This bolt is the pivot of two shear jaws that slide face to face, and it holds them together without play.

- Each jaw is 6.5 mm thick at the pivot, 13 mm in all. Datum: the outer face of the first jaw.
- The first jaw turns on the bolt through 17 degrees at every stroke, in an 8.00 mm bore.
- The bolt must stay still in the second jaw, whose hole can be shaped to suit.
- A self-locking M6 nut, 7 mm high, bears on the second jaw's outer face. Users tighten it to take up wear, with ordinary spanners.
- Worst load: 5,800 N sideways, passed from one jaw to the other at the cutting plane.
- Outdoor use with an oil film; grit is likely.
- 100,000 are needed each year.

The worst load bends the bolt where the jaws meet: 5,800 N × 3.25 mm over a section modulus of about 48 mm³ gives 390 MPa. Hardened 42CrMo4 takes that with room to spare. The blank is cold headed, the thread rolled, the journal ground and the bolt nickel plated.

The journal is 7.95 mm, for 0.05 mm of play in the first jaw. Two flats, 6.5 mm apart, key it into the second. They begin 6 mm below the head, 0.5 mm before the cutting plane, so the round part can never jam in the shaped hole.

The full-size section stops at 11 mm, 2 mm short of the outer face. The nut therefore clamps the jaws and not the shoulder. The M6 end starts after one pitch of run-out and reaches 21 mm, 1 mm beyond the nut. An 11 mm hexagon, 4 mm high, takes a common spanner.

The model, in CadQuery:

```python
"""Centre bolt."""

import math

import cadquery as cq

BOLT_AF, BOLT_HEAD, BOLT_TURN = 11, 4, 30  # the hexagon, turned to bring two of its sides parallel to the flats
BOLT_SHANK = 7.95
BOLT_JOURNAL = 11
FLATS_AF = 6.5
FLATS_L = 5
BOLT_D, BOLT_PITCH, BOLT_L = 6, 1, 21  # M6
TIP = 0.6


def flatted(d, flats, z, height):
    """A round bar from z up with two flats, which face along x."""
    plane = cq.Workplane("XY", origin=(0, 0, z))
    key = plane.rect(flats, 2 * d).extrude(height)
    return plane.circle(d / 2).extrude(height).intersect(key)


def blank_radius(d, pitch):
    """Of a shank before its thread is rolled."""
    return round(d - 0.65 * pitch, 2) / 2


def threaded_end(d, pitch, shoulder, length):
    """The half section from a shoulder down: one pitch of run-out, then the thread."""
    r = blank_radius(d, pitch)
    return [(r, -shoulder), (r, -shoulder - pitch), (d / 2, -shoulder - pitch), (d / 2, TIP - length), (d / 2 - TIP, -length), (0, -length)]


def hexagon(flats, height):
    """A hexagon on z = 0, its corners chamfered at the top."""
    top = flats / 2 - 0.2
    cone = (
        cq.Workplane("XZ")
        .polyline([(0, 0), (top + height * 1.7, 0), (top, height), (0, height)])
        .close()
        .revolve(360, (0, 0, 0), (0, 1, 0))
    )
    return (
        cq.Workplane("XY")
        .polygon(6, flats / math.cos(math.radians(30)))
        .extrude(height)
        .intersect(cone)
    )


bolt = (
    cq.Workplane("XZ")
    .polyline([(0, -BOLT_JOURNAL), *threaded_end(BOLT_D, BOLT_PITCH, BOLT_JOURNAL, BOLT_L)])
    .close()
    .revolve(360, (0, 0, 0), (0, 1, 0))
    .union(flatted(BOLT_SHANK, FLATS_AF, -BOLT_JOURNAL, FLATS_L))
    .union(cq.Workplane("XY").circle(BOLT_SHANK / 2).extrude(FLATS_L - BOLT_JOURNAL))
    .union(hexagon(BOLT_AF, BOLT_HEAD).rotate((0, 0, 0), (0, 0, 1), BOLT_TURN))
)

result = bolt
```
